We need the piece that joins a fixed column to the output of the gear above it, in a robot arm's waist. Datum: the gear's output face, z = 0, up positive.

- Gear: centring recess Ø31, 2 deep; eight M4 threads on Ø46, 6 deep. Its input shaft, Ø26, turns inside and stands 1 mm below the face.
- Column: top at z = −7.4, bore Ø94, M5 threads on Ø104 every 45° except at 180°.
- A fixed cable tube, Ø17, is held here on the axis. Its Ø19 shoulder rests at z = −2.
- An end stop sits on the top at 180°, on two M5 screws at radius 52.8, 7° either side.
- A rubber face seal rubs on the top at about Ø83.
- A skirt of Ø116.5 turns round it all.

Loads: 82 N m of torque, 55 N m of tilt, 240 N down. 60 a year.

The cap has to hold gear, column and tube on one axis and pass 82 N m. I turn it from 6061 and drill it on the mill.

A Ø93.96 spigot, 3 mm deep, centres it in the column, and a Ø30.96 ring, 1.5 mm high, centres the gear. Inside that ring a Ø27 recess, 2 mm deep, leaves the turning shaft 1 mm below and 0.5 mm round it. The tube presses into a Ø16.95 bore.

The rim is Ø115, so the skirt clears it by 0.75 mm. Seven M5 screws hold the column; at 82 N m each carries 82,000 / 52 / 7 = 225 N sideways. The eighth place is left to the stop, which gets two tapped holes.

The gear's M4 screws come from below. Their counterbores leave 7 mm under the heads, so a 12 mm screw reaches 5 mm into the gear. The top is left plain where the seal runs.

The part in build123d (millimetres):

```python
"""Waist cap. Up is positive, but heights count from the bench's top: the gear's output face, the brief's z = 0, lies at z = 207 here."""

import math
from typing import NamedTuple
from build123d import *

PITCH = {3: 0.5, 4: 0.7, 5: 0.8, 6: 1}  # ISO 261 coarse
CLEARANCE = {3: 3.4, 4: 4.5, 5: 5.5, 6: 6.6, 16: 17.5}  # ISO 273 medium
COUNTERBORE = {3: 6.5, 4: 8, 5: 10, 6: 11}
FLIP = Rot(180, 0, 0)


class Holes(NamedTuple):
    """Like holes that go down from a plane; a counterbore or spot face rises above it."""
    plane: Plane
    at: list
    d: float
    depth: float
    through: bool = False
    thread: float = 0
    pitch: float = 0
    thread_depth: float = 0
    sink_d: float = 0
    sink: float = 0
    countersink: float = 0
    ream: bool = False

    def seats(self, lift=0):
        return [self.plane.location * Pos(x, y, lift) for x, y in self.at]

    def from_behind(self):
        return self._replace(plane=Plane(self.plane.location * Pos(0, 0, -self.depth) * FLIP), at=flipped(self.at), sink=0)


def clear(plane, at, m, depth, sink=0, sink_d=0, countersink=0):
    return Holes(plane, at, CLEARANCE[m], depth, True, sink=sink, sink_d=sink_d or COUNTERBORE[m], countersink=countersink)


def tapped(plane, at, m, depth, through=False, pitch=0, **spot):
    pitch = pitch or PITCH[m]
    return Holes(plane, at, m - pitch, depth if through else depth + 3 * pitch, through, m, pitch, depth, **spot)


def level(z, way=1):
    """A face square to Z. One that looks down is turned about X, so its y runs the other way."""
    return Plane((0, 0, z), (1, 0, 0), (0, 0, way))


def polar(r, angle, centre=(0, 0)):
    return centre[0] + r * math.cos(math.radians(angle)), centre[1] + r * math.sin(math.radians(angle))


def circle_of(d, count, start=0, centre=(0, 0)):
    return [polar(d / 2, start + 360 * k / count, centre) for k in range(count)]


def flipped(points):
    return [(x, -y) for x, y in points]


def both(*points):
    return [*points, *flipped(points)[::-1]]


def profile(*steps):
    """Half section of a turned piece as (r, z), from (diameter, z) or (diameter, z, chamfer)."""
    points = [Vector(s[0] / 2, s[1]) for s in steps]
    out = []
    for k, (step, p) in enumerate(zip(steps, points)):
        beside = (points[k - 1], points[(k + 1) % len(points)])
        out += [p + (q - p).normalized() * step[2] for q in beside] if len(step) > 2 else [p]
    return [(round(p.X, 4), round(p.Y, 4)) for p in out]


class Gear(NamedTuple):
    """Hollow strain wave unit with its own crossed roller bearing; the flange seats on z = 0, the output looks up."""
    size: int
    flange_d: float
    flange_t: float
    circle: float
    bolts: int
    bolt_m: int
    body_d: float
    depth: float
    out_z: float
    length: float
    bore: float
    shaft_d: float
    out_d: float
    out_circle: float
    out_bolts: int
    out_m: int
    in_d: float
    in_circle: float
    rated: float
    peak: float
    grams: tuple

    @property
    def in_z(self):
        return self.out_z + 1 - self.length


WAIST_GEAR = Gear(20, 95, 8, 84, 12, 3, 74, 25.5, 19, 51.5, 21, 26, 62, 46, 8, 4, 34, 27.5, 40, 82, (938, 276, 120))
BEARINGS = {"696": (6, 15, 5), "698": (8, 19, 6), "6802": (15, 24, 5), "6003": (17, 35, 10), "6804": (20, 32, 7), "6808": (40, 52, 7)}
SEAM_Z = 200
SLIP = 0.04
PRESS = 0.025
COLUMN_GAP = 0.8
COLUMN_BORE = 94
COLUMN_CIRCLE = 104
LOWER_TOP = SEAM_Z - COLUMN_GAP / 2
CAP_SCREWS = circle_of(COLUMN_CIRCLE, 8, 180)[1:]  # the waist stop stands in the eighth place
CAP_D, CAP_TOP, PILOT_H, SHAFT_ROOM = 115, 207, 1.5, 2
TUBE_SEAT_D = BEARINGS["6003"][0]
WAIST_STOP_R = 52.8
WAIST_STOP_SOLE = 10
WAIST_STOP_HOLES = {"cap": clear(level(CAP_TOP + WAIST_STOP_SOLE), both(polar(WAIST_STOP_R, 173)), 5, WAIST_STOP_SOLE)}


def pilot(gear, z, way):
    """The ring that centres a piece in a gear's output, and the room for the input shaft's end inside it."""
    outer, inner = gear.shaft_d + 5 - SLIP, gear.shaft_d + 1
    return [(outer, z), (outer, z + way * PILOT_H, 0.3), (inner, z + way * PILOT_H), (inner, z - way * SHAFT_ROOM)]


WAIST_CAP = profile((TUBE_SEAT_D - 2 * PRESS, LOWER_TOP - 3), (COLUMN_BORE - SLIP, LOWER_TOP - 3, 0.5), (COLUMN_BORE - SLIP, LOWER_TOP), (CAP_D, LOWER_TOP, 0.3),
                    (CAP_D, CAP_TOP, 0.5), *pilot(WAIST_GEAR, CAP_TOP, 1), (TUBE_SEAT_D - 2 * PRESS, CAP_TOP - SHAFT_ROOM, 0.3))
WAIST_CAP_HOLES = {
    "column": clear(level(CAP_TOP), CAP_SCREWS, 5, CAP_TOP - LOWER_TOP),
    "stop": tapped(level(CAP_TOP), WAIST_STOP_HOLES["cap"].at, 5, CAP_TOP - LOWER_TOP, True),
    "gear": clear(level(CAP_TOP - 7, -1), circle_of(WAIST_GEAR.out_circle, WAIST_GEAR.out_bolts), 4, 7, CAP_TOP - LOWER_TOP - 4),
}


def outline(points, plane=Plane.XY, radius=0):
    with BuildSketch(plane) as sketch:
        area = sum(a[0] * b[1] - b[0] * a[1] for a, b in zip(points, [*points[1:], points[0]]))
        Polygon(*(points if area > 0 else points[::-1]), align=None)
        if radius:
            fillet(sketch.vertices(), radius)
    return sketch.sketch


def half_section(points):
    return outline(points, Plane.XZ)


def drill(*tables):
    """Cuts tables of holes out of the piece that is being built."""
    for h in tables:
        steps = [(0, h.sink), (h.sink_d, h.sink), (h.sink_d, 0)] if h.sink else [(0, 0)]
        if h.countersink:
            steps += [(h.countersink, 0), (h.d, (h.d - h.countersink) / 2), (h.d, -h.depth)]
        elif h.thread:
            steps += [(h.thread, 0), (h.thread, -h.thread_depth)] + ([] if h.through else [(h.d, -h.thread_depth), (h.d, -h.depth)])
        else:
            steps += [(h.d, 0), (h.d, -h.depth)] + ([(h.d - 0.2, -h.depth), (h.d - 0.2, -h.depth - 1)] if h.ream and not h.through else [])
        with BuildPart(mode=Mode.PRIVATE) as cutter:
            revolve(half_section(profile(*steps, (0, steps[-1][1]))), Axis.Z)
        with Locations(*h.seats()):
            add(cutter.part, mode=Mode.SUBTRACT)


section = WAIST_CAP
holes = WAIST_CAP_HOLES

with BuildPart() as piece:
    revolve(half_section(section), Axis.Z)
    drill(*(holes or {}).values())

result = piece.part
```
